- Carries one motor of a 5-inch quadcopter; four per frame, 20,000 a year. One shape must serve all four corners.
- Datum: frame centre, x outward along the arm, which lies 37° off the frame's cross axis.
- Clamped between two flat plates by M3 screws at x 13 and 36. Each arm has its own quadrant of the frame, and neighbours should support each other in a side blow.
- A 4 mm deep zone under an M3 screw tip at (21.4, 3.0) must stay free.
- Motor axis at x 110: four M3 screws on a 16 mm circle, 7 mm clear in the middle, body 28 mm across. An end-on crash must not land on the motor.
- Loads: 16 N of thrust, 100 N on the outer end.
- Motor wires lie along it.
- The shop works in flat sheet and has no carbon or glass laminate. Its own stock serves only to prove fit; material for flight can be ordered.

The 100 N knock sizes this part. At the outer screw, 5 mm of thickness and 9.8 mm of width beside the hole give a modulus of 40.7 mm³. Thrust makes 29 MPa there, the knock 236 MPa. Phenolic laminate, as listed, bears only the first, so those arms are for fit; arms that fly are cut from carbon.

The shank tapers from 14 to 8.8 mm as the moment falls, then widens to a 20 mm pad. A pointed tip reaches 22 mm past the motor's axis, beyond the 14 mm motor radius.

The root is mitred along both frame centre lines, 0.05 mm back from each, so neighbours butt in a side blow. Turned over, the arm fits the other diagonal. For that reason outline and clamp holes are chamfered on both faces: the first face is grooved, then the sheet is turned and routed. A 4.2 mm hole clears the screw tip.

The part in CadQuery (millimetres):

```python
"""Arm. Chamfered alike on both faces: two of the four lie turned over."""

import math
import cadquery as cq

EDGE = 0.3  # chamfer that keeps the cut edges from wires and fingers; the other edges are broken by tumbling
M3_CLEAR = 3.2
ARM_T = 5
WHEELBASE = 220
MOTOR_R = WHEELBASE / 2
ARM_ANGLE = 37  # off the cross axis: a wide X
ARM_SCREWS_R = (13, 36)
SHANK_HALF, PAD_HALF = 4.4, 10
ROOT_HALF = 7
ROOT_PLAY = 0.05  # each mitre stands back from the frame's centre line
ARM_SIDE = [(27, ROOT_HALF, 100), (72, SHANK_HALF, 300), (88.5, SHANK_HALF, 20), (100.5, PAD_HALF, 5), (122.5, PAD_HALF, 3)]
ARM_TIP = (132.8, 0, 2)
TIP_WINDOW = [(117.3, 0, 1.5), (121.7, 6.9, 1.1), (129.8, 0, 1.1)]
MOTOR_PCD, MOTOR_BORE = 16, 7  # mates the 16 x 16 M3 base of a 2207 or 2306 motor
STACK_PITCH = 30.5  # mates a 30.5 x 30.5 stack, which is screwed on from above into four M3 press nuts
TIP_ROOM = 4.2  # hole in the arm for a stack screw's tip


def turned(x, y, angle):
    a = math.radians(angle)
    return x * math.cos(a) - y * math.sin(a), x * math.sin(a) + y * math.cos(a)


def mirror_y(corners):
    return [(c[0], -c[1], *c[2:]) for c in corners]


def both_ends(half):
    """A whole outline from the half above the x axis."""
    return half + mirror_y([c for c in half if c[1]])[::-1]


def profile(corners):
    """The closed outline, each corner (x, y, radius) rounded."""
    outline = cq.Workplane("XY")
    for i, (x, y, radius) in enumerate(corners):
        corner = cq.Vector(x, y)
        back = (cq.Vector(*corners[i - 1][:2]) - corner).normalized()
        ahead = (cq.Vector(*corners[(i + 1) % len(corners)][:2]) - corner).normalized()
        half = back.getAngle(ahead) / 2
        start = corner + back * (radius / math.tan(half))
        middle = corner + (back + ahead).normalized() * (radius / math.sin(half) - radius)
        end = corner + ahead * (radius / math.tan(half))
        outline = outline.lineTo(start.x, start.y) if i else outline.moveTo(start.x, start.y)
        outline = outline.threePointArc((middle.x, middle.y), (end.x, end.y))
    return outline.close()


def arm_outline():
    """The root is mitred along both centre lines of the frame, so that a side blow brings it up against its neighbours."""
    sin, cos = math.sin(math.radians(ARM_ANGLE)), math.cos(math.radians(ARM_ANGLE))
    point = (*turned(ROOT_PLAY, ROOT_PLAY, -ARM_ANGLE), 2)
    short_mitre = ((ROOT_PLAY + ROOT_HALF * sin) / cos, ROOT_HALF, 1)
    long_mitre = ((ROOT_PLAY + ROOT_HALF * cos) / sin, -ROOT_HALF, 1)
    return [point, short_mitre, *both_ends([*ARM_SIDE, ARM_TIP]), long_mitre]


ARM_OUTLINE, ARM_WINDOW = arm_outline(), both_ends(TIP_WINDOW)
ARM_HOLES = [(r, 0) for r in ARM_SCREWS_R]
TIP_HOLE = turned(STACK_PITCH / 2, STACK_PITCH / 2, -ARM_ANGLE)
MOTOR_PITCH = MOTOR_PCD / math.sqrt(2)

arm = (
    profile(ARM_OUTLINE)
    .extrude(ARM_T)
    .cut(cq.Workplane("XY").pushPoints(ARM_HOLES).circle(M3_CLEAR / 2).extrude(ARM_T))
    .faces("|Z")
    .edges()
    .chamfer(EDGE)
    .cut(profile(ARM_WINDOW).extrude(ARM_T))
)
motor_holes = (
    cq.Workplane("XY", origin=(MOTOR_R, 0, 0))
    .rarray(MOTOR_PITCH, MOTOR_PITCH, 2, 2)
    .circle(M3_CLEAR / 2)
    .extrude(ARM_T)
)
motor_bore = cq.Workplane("XY", origin=(MOTOR_R, 0, 0)).circle(MOTOR_BORE / 2).extrude(ARM_T)
tip_hole = cq.Workplane("XY").center(*TIP_HOLE).circle(TIP_ROOM / 2).extrude(ARM_T)

result = arm.cut(motor_holes).cut(motor_bore).cut(tip_hole)
```
